This is the rigid body of a free-running side wheel for a pool cleaning robot, and it carries a soft tread 80 mm across and 23 mm wide, whose seat is 74 mm across. From the tread's inner face, the fixed 6 mm steel axle has a boss round it up to 0.7 mm and the underside of its 10 mm head at 17.3 mm; a 24 mm cap then seats at 21.8 mm, with two opposite legs, 5 mm wide and 9.5 mm out from the axis, that hook behind a ledge 10.8 mm below that seat. It turns at about 60 rpm in sandy, chlorinated water and in sun, takes 35 N when the robot is set down with some water still inside, and is made 100,000 times a year.

Sun and chlorine point to ASA, injection moulded, with the hub running straight on the axle. The load is small: 35 N / (6 × 16 mm) = 0.36 MPa. The bore tapers from 6.5 to 6.2 mm, which gives it draft and leaves sand some room. The hub is 16 mm long, so it has 0.6 mm of end play.

A solid wheel would cool slowly and get sink marks, so the core hollows it from behind. That leaves a 2 mm rim wall and a hub wall of about 2.5 mm. Six curved spokes join them, hollow at the back, with walls of a little under 2 mm round the windows.

The rim is 20.8 mm wide, narrower than the tread, so the tread can wrap over both its edges. A recess of nearly 20 mm takes the axle's head. Two slots beside the hub let the cap's legs through to the ledge at 11 mm.

The part in CadQuery (millimetres):

```python
"""Wheel."""

import math
import cadquery as cq

WHEEL_R, WHEEL_Y, WHEEL_W, TYRE_T = 40, 145, 23, 3
SPOKES = 6
SPOKE_W = 7
SPOKE_BEND = 32
HUB_R = 14
AXLE_D = 6
HUB_Y = (146, 162)


def slope(degrees):
    return math.tan(math.radians(degrees))


def block(x0, x1, y0, y1, z0, z1, draft=1.0):
    """A block that has these sizes at z0 and narrows toward z1."""
    d = abs(z1 - z0) * slope(draft)
    return (
        cq.Workplane("XY", origin=((x0 + x1) / 2, (y0 + y1) / 2, z0))
        .rect(x1 - x0, y1 - y0)
        .workplane(offset=z1 - z0)
        .rect(x1 - x0 - 2 * d, y1 - y0 - 2 * d)
        .loft(ruled=True)
    )


def peg(d, z0, z1, draft=0.75):
    """A round peg of diameter d at z0 that narrows toward z1."""
    h = abs(z1 - z0)
    cone = cq.Solid.makeCone(
        d / 2, d / 2 - h * slope(draft), h, cq.Vector(0, 0, z0), cq.Vector(0, 0, z1 - z0)
    )
    return cq.Workplane(obj=cone)


def turned(*profile):
    """The profile (radius, height) revolved about Z."""
    return cq.Workplane("XZ").polyline(profile).close().revolve(360, (0, 0), (0, 1))


def mouth(d, z, way, size=0.4):
    """The lead-in of a hole that opens at z and runs up (way 1) or down (-1)."""
    return peg(d + 2 * size + 0.2, z - 0.1 * way, z + (size + 0.3) * way, 45)


HUB_RIM_R = WHEEL_R - TYRE_T
SPOKE_BACK = WHEEL_W - 12
CAP_LEG_R, CAP_SEAT = 9.6, WHEEL_W - 1.2


def spoke_window(grow, z):
    """The outline of one window between two curved spokes."""
    x, y = HUB_RIM_R - 3, SPOKE_BEND
    a = math.radians(360 / SPOKES)
    next_bend = (x * math.cos(a) - y * math.sin(a), x * math.sin(a) + y * math.cos(a))
    return (
        cq.Sketch()
        .circle(HUB_RIM_R - 2.2 + min(grow, 0.5))
        .push([(x, y)])
        .circle(SPOKE_BEND - SPOKE_W / 2 + grow, mode="i")
        .reset()
        .push([next_bend])
        .circle(SPOKE_BEND + SPOKE_W / 2 - grow, mode="s")
        .reset()
        .vertices()
        .fillet(2 + min(grow, 0.5))
        .reset()
        .moved(cq.Location(cq.Vector(0, 0, z)))
    )


def cut_round_the_wheel(body, tool, count):
    for k in range(count):
        body = body.cut(tool.rotate((0, 0, 0), (0, 0, 1), 360 * k / count))
    return body


def wheel_blank():
    return turned(
        (0, 1),
        (HUB_RIM_R, 1),
        (HUB_RIM_R - 0.3, WHEEL_W - 1.2),
        (HUB_RIM_R - 2.6, WHEEL_W - 1.2),
        (HUB_RIM_R - 11, WHEEL_W - 2.4),
        (HUB_R, CAP_SEAT),
        (0, CAP_SEAT),
    )


def make_wheel():
    hub_top, hub_r = HUB_Y[1] - WHEEL_Y, AXLE_D / 2 + 2.6

    # hollow from behind, round the hub and inside the ring that carries the cap
    hollow = turned(
        (hub_r, 0),
        (HUB_RIM_R - 2, 0),
        (HUB_RIM_R - 2.25, SPOKE_BACK),
        (CAP_LEG_R + 0.3, SPOKE_BACK),
        (CAP_LEG_R + 0.2, hub_top - 2.5),
        (hub_r + 0.25, hub_top - 2.5),
    )
    collar = (
        cq.Workplane("XY")
        .placeSketch(spoke_window(1.7, SPOKE_BACK - 1), spoke_window(1.9, WHEEL_W - 4.6))
        .loft(ruled=True)
    )
    spoke_hollow = turned(
        (CAP_LEG_R + 2.6, SPOKE_BACK - 0.5),
        (HUB_RIM_R - 2.5, SPOKE_BACK - 0.5),
        (HUB_RIM_R - 2.7, WHEEL_W - 4.8),
        (CAP_LEG_R + 2.8, WHEEL_W - 4.8),
    )
    spoke_hollow = cut_round_the_wheel(spoke_hollow, collar, SPOKES)
    wheel = wheel_blank().cut(hollow).cut(spoke_hollow)

    window = (
        cq.Workplane("XY")
        .placeSketch(spoke_window(-0.15, SPOKE_BACK - 0.5), spoke_window(0.1, WHEEL_W))
        .loft(ruled=True)
    )
    wheel = cut_round_the_wheel(wheel, window, SPOKES)

    cap_slot = block(CAP_LEG_R - 2.8, CAP_LEG_R + 0.2, -3, 3, WHEEL_W, hub_top - 2.5)
    wheel = wheel.cut(peg(2 * CAP_LEG_R + 0.6, WHEEL_W, hub_top, draft=1))
    wheel = cut_round_the_wheel(wheel, cap_slot, 2)

    return wheel.cut(peg(AXLE_D + 0.5, 0, WHEEL_W, draft=0.55)).cut(mouth(AXLE_D + 0.2, hub_top, -1))


result = make_wheel()
```
